Six laser optics in a printing head are each carried by a plate 7 mm thick that stands 1 mm off an aluminium seat on three of these screws, and turning them tilts the optic until its beam meets the others within 0.2 mm. The screws work in M3 threads through the plate, on a 40 mm circle about the beam at 54, 144 and 234 degrees, and the beams cross 160 mm beyond the seat. An M3 cap screw beside each one then pulls the plate down on it to lock the setting; a key must reach the screws from the plate's outer side, and 80 heads a year take 1,440 of them.

At 1,440 a year, and with nothing special asked of it, this is a standard M3 x 8 set screw in steel, cold-headed with a rolled thread.

The length is the plate's 7 mm plus the 1 mm gap, so the screw ends flush with the outer face and uses the plate's whole thickness as thread. It has no head that would limit its travel.

The aim is sensitive. One turn moves a corner 0.5 mm; for the screw at 144 degrees, 20 mm from the line through the other two, that shifts the beam 0.5 / 20 x 160 = 4 mm at the crossing. A correction of 0.2 mm is then 18 degrees of turn, which a hand on a key can still set.

The point is flat and 2 mm across on the standard screw, drawn here as 2.3 mm, with a small chamfer. It presses on about 3 mm² of the seat, where a sharp point would dig into the aluminium and spoil the setting. Even the flat point digs in if the cap screw beside it is drawn fully tight: at the usual 1.2 N m an M3 pulls with 1.2 / (0.2 x 0.003) = 2,000 N, which is some 640 MPa under the point, and the seat, of 6061-T6, yields at about 275 MPa. The cap screws must therefore be tightened to 0.4 N m only, which gives 670 N and about 210 MPa. The hexagon socket is 1.5 mm across flats and 3.2 mm deep.

The part in FreeCAD (millimetres):

```python
"""Aiming screw."""

import math

import FreeCAD as App
import Part
from FreeCAD import Vector

JACK_L = 8


def hexagon(flats, z0, z1):
    radius = flats / 2 / math.cos(math.pi / 6)
    points = [
        Vector(radius * math.cos(i * math.pi / 3), radius * math.sin(i * math.pi / 3), z0)
        for i in range(6)
    ]
    face = Part.Face(Part.makePolygon(points + points[:1]))
    return face.extrude(Vector(0, 0, z1 - z0))


d = 3
length = JACK_L

tip = Part.makeCone(0.38 * d, d / 2, 0.12 * d, Vector(0, 0, -length))
shank = Part.makeCylinder(d / 2, length - 0.12 * d, Vector(0, 0, 0.12 * d - length))
piece = shank.fuse(tip).removeSplitter()
piece = piece.cut(hexagon(d / 2, -0.4 * length, 0))

result = piece
Part.show(result)
```
